The lifting rocker of a pallet truck swings on one shaft between two heel plates. Please design that shaft; we build 50 trucks a year, with one in each.

From the truck's centre plane, on both sides:
- heel plate from 224 to 244 mm, bore 30.2;
- rocker's flanged bush from 197.5 to 223.5 mm, bore 30, with a thin composite lining.

At full payload each bush presses on the shaft with 36 kN, and the rocker swings 32° at every lift. The rocker is hung in place first. The shaft then slides in from one side through both plates and both bushes, without scraping the lining. It must not wander out in service, and it must come out again for new bushes. Outboard of each plate, 15 mm are free.

The force acts 23.5 mm from the middle of the plate: 36,000 x 23.5 = 850 N m, and over 2,650 mm³ that is 320 MPa. Plain structural bar would be close to its yield point and would wear under the bushes. I saw the shaft from hardened shafting and grind it to 29.96 mm, 0.04 mm under the bore.

It is 488.5 mm long, so each end stands 0.25 mm proud of its plate. A large washer bolted to each end then tightens on the shaft, not on the plates, and holds it sideways. The bolts go into M12 holes, 26 mm of thread, in the soft core; the hard skin could not be tapped.

Each end tapers by 0.45 mm in radius over 2 mm, which guides it into the bushes without cutting their lining.

CAD program (CadQuery, mm):

```python
"""Rocker shaft."""

import cadquery as cq

PITCH = {12: 1.75}  # coarse threads
RUN = 0.04  # play of a pin in its bush or reamed hole
HEEL_X = 234
HEEL_T = 20


def tapped(d, depth, end):
    """Blind tapped hole down from z = end, drilled three pitches past the thread."""
    drill = round(d - PITCH[d] + 0.01, 1)
    bottom = end - depth - 3 * PITCH[d]
    return (
        cq.Workplane("XZ")
        .polyline([
            (0, end),
            (d / 2, end),
            (d / 2, end - depth),
            (drill / 2, end - depth),
            (drill / 2, bottom),
            (0, bottom - 0.3 * drill),
        ])
        .close()
        .revolve(360, (0, 0, 0), (0, 1, 0))
    )


SHAFT_END, SHAFT_LEAD = HEEL_X + HEEL_T / 2 + 0.25, (0.45, 2)  # the lead-in, across and along, that spares the bushes' lining

r, (across, along) = (30 - RUN) / 2, SHAFT_LEAD
shaft = (  # ground shafting
    cq.Workplane("XZ")
    .polyline([
        (0, -SHAFT_END),
        (r - across, -SHAFT_END),
        (r, along - SHAFT_END),
        (r, SHAFT_END - along),
        (r - across, SHAFT_END),
        (0, SHAFT_END),
    ])
    .close()
    .revolve(360, (0, 0, 0), (0, 1, 0))
)
hole = tapped(12, 26, SHAFT_END)

result = shaft.cut(hole).cut(hole.mirror("XY"))
```
